- Lifts the drive head of a benchtop sampler from its base, and lets tubes and cables through.
- Coordinates from the bench under the machine's middle: x right, y rear, z up, in mm.
- Below: the base's top at z 74, 353 wide, y 127 to 243. Two 4 mm dowels stand 5.5 out of it at (±153, 137).
- Above: the head's sheet floor at z 130, 8 kg.
- Four M5 screws clamp all three at (±122, 139) and (±140, 231).
- M5 jack screws push the head up at (-165, 147) and (157, 147). They are turned from below with a key that needs a 6 mm way.
- Two 8 mm tube liners run front to rear at x 105.5, z 98 and x 165, z 105.
- A cable drops at (-60, 205).
- Solvent splashes outside; 200 a year.

Cables have to fall straight through, so the riser is a ring, open at top and bottom. I cast it in sand from A356. Inside and outside both have 1° of draft from the top face, so the wall goes from 5.5 mm there to about 3.5 at the foot, and the whole ring draws one way.

The clamping screws need solid metal over the full 56 mm, or they would pull on a thin wall. Each runs in a lug 13 wide at the top, cast on to the wall. The two front corners are filled for the jack screws. There the top 12 mm is threaded M5, and a 6 mm bore below lets the key in, so the head can be levelled with the machine closed.

Top and bottom are faced on the mill. The tube ways are drilled 8.1 from back to front in one line, which leaves room for glue round the liners. Powder coat protects the outside.

The model, in FreeCAD:

```python
"""Riser."""

import math
import FreeCAD as App
import Part
from FreeCAD import Vector

UP = Vector(0, 0, 1)
DOWN = Vector(0, 0, -1)
BACK = Vector(0, 1, 0)
SIDES = (-1, 1)
CLEAR = {3: 3.4, 4: 4.5, 5: 5.5}
DRILL_POINT = 0.3  # height of a 118 degree point over its diameter
LEAD_IN = 0.5
GLUE_GAP = 0.1
WIDTH, DEPTH = 356, 490
REAR_Y = DEPTH / 2
STEP_Z = 74
HEAD_Z = 130
CORNER_R, REAR_R, EDGE_R = 22, 10, 3
CAST_DRAFT = 1
PEDESTAL_Y = 125.5
RISER_INSET, RISER_WALL = 0.7, 5.5
BOLT_XS, BOLT_YS, LUG_W, CORNER_LUG = (122, 140), (139, 231), 13, (146, 155)  # front and rear
BOLTS = [(s * x, y) for s in SIDES for x, y in zip(BOLT_XS, BOLT_YS)]
RISER_DOWELS = [(s * 153, 137) for s in SIDES]
LEVEL_Y, LEVEL_THREAD, KEY_HOLE_D = 147, 12, 6
DOWEL_D = 4
DOWEL_L = 10
WELL_X = 120
SUPPLY_Z = 98
DRAIN_Z = 105
WELL_BOSS_XS = (-8.5, 22.5)
ELBOW_OUT = 6
TUNNELS, TUNNEL_D = [(WELL_X + WELL_BOSS_XS[0] - ELBOW_OUT, SUPPLY_Z), (165, DRAIN_Z)], 8
PLATE_T, LEFT_PLATE_X, RIGHT_PLATE_X = 6, -162, 154  # the head's two end plates, which stand on its floor over the jack screws: thickness, and x of their inner faces
PLATE_MID_XS = (LEFT_PLATE_X - PLATE_T / 2, RIGHT_PLATE_X + PLATE_T / 2)
LEVELLERS = [(x, LEVEL_Y) for x in PLATE_MID_XS]


def holes(points, way, d, depth, lead=0, point=False):
    """Drills for holes into a face that looks along way, with a lead-in chamfer and the drill's point if asked."""
    into = way * -1
    drills = []
    for p in points:
        drill = Part.makeCylinder(d / 2, depth - lead, p + into * lead, into)
        if lead:
            drill = drill.fuse(Part.makeCone(d / 2 + lead, d / 2, lead, p, into))
        if point:
            drill = drill.fuse(Part.makeCone(d / 2, 0, DRILL_POINT * d, p + into * depth, into))
        drills.append(drill)
    return drills


def level(points, z):
    return [Vector(x, y, z) for x, y in points]


def outline(half, z, grow=0):
    """A closed wire of arcs joined by straight lines, counterclockwise and the same on both sides of x = 0.

    half lists the arcs at +x: centre x and y, radius, first and last angle.
    """
    arcs = half + [(-x, y, r, 180 - b, 180 - a) for x, y, r, a, b in reversed(half)]
    runs = []
    for x, y, r, a, b in arcs:
        r += grow if b > a else -grow
        angles = [math.radians(t) for t in (a, (a + b) / 2, b)]
        runs.append([Vector(x + r * math.cos(t), y + r * math.sin(t), z) for t in angles])
    edges = []
    for i, run in enumerate(runs):
        edges.append(Part.makeLine(runs[i - 1][2], run[0]))
        edges.append(Part.Arc(*run).toShape())
    return Part.Wire(edges)


def drafted(half, draft):
    """A solid from HEAD_Z down to STEP_Z that narrows by the draft."""
    grow = -(HEAD_Z - STEP_Z) * math.tan(math.radians(draft))
    return Part.makeLoft([outline(half, HEAD_Z), outline(half, STEP_Z, grow)], True, True)


def riser_casting():
    body = drafted([
        (WIDTH / 2 - CORNER_R, PEDESTAL_Y + CORNER_R, CORNER_R - RISER_INSET, -90, 0),
        (WIDTH / 2 - REAR_R, REAR_Y - REAR_R, REAR_R - RISER_INSET, 0, 90),
    ], CAST_DRAFT)

    # with lugs for the bolts and levelling screws
    inset = RISER_INSET + RISER_WALL
    side_x = WIDTH / 2 - inset
    front_y = PEDESTAL_Y + inset + EDGE_R
    rear_y = REAR_Y - inset - EDGE_R
    lug_r = LUG_W / 2
    root = lug_r + EDGE_R
    room_r = REAR_R - RISER_WALL
    front_x, back_x = BOLT_XS
    corner_x, corner_y = CORNER_LUG
    room = drafted([
        (front_x - root, front_y, EDGE_R, -90, 0),
        (front_x, BOLT_YS[0], lug_r, 180, 0),
        (front_x + root, front_y, EDGE_R, 180, 270),
        (corner_x - EDGE_R, front_y, EDGE_R, -90, 0),
        (corner_x + lug_r, corner_y - lug_r, lug_r, 180, 90),
        (side_x - EDGE_R, corner_y + EDGE_R, EDGE_R, -90, 0),
        (side_x - room_r, REAR_Y - inset - room_r, room_r, 0, 90),
        (back_x + root, rear_y, EDGE_R, 90, 180),
        (back_x, BOLT_YS[1], lug_r, 0, -180),
        (back_x - root, rear_y, EDGE_R, 0, 90),
    ], -CAST_DRAFT)
    return body.cut(room)


drills = holes(level(BOLTS, HEAD_Z), UP, CLEAR[5], HEAD_Z - STEP_Z)
drills += holes(level(RISER_DOWELS, STEP_Z), DOWN, DOWEL_D + 0.1, DOWEL_L - 2, LEAD_IN, point=True)
drills += holes(level(LEVELLERS, HEAD_Z), UP, 5, HEAD_Z - STEP_Z)  # threads of the M5 jack screws, one under each end plate, turned from under the machine
drills += holes(level(LEVELLERS, STEP_Z), DOWN, KEY_HOLE_D, HEAD_Z - STEP_Z - LEVEL_THREAD, point=True)
drills += holes([Vector(x, REAR_Y, z) for x, z in TUNNELS], BACK, TUNNEL_D + GLUE_GAP, REAR_Y - PEDESTAL_Y)  # the wash tubes' way

riser = riser_casting()
for drill in drills:
    riser = riser.cut(drill)

result = riser
Part.show(result)
```
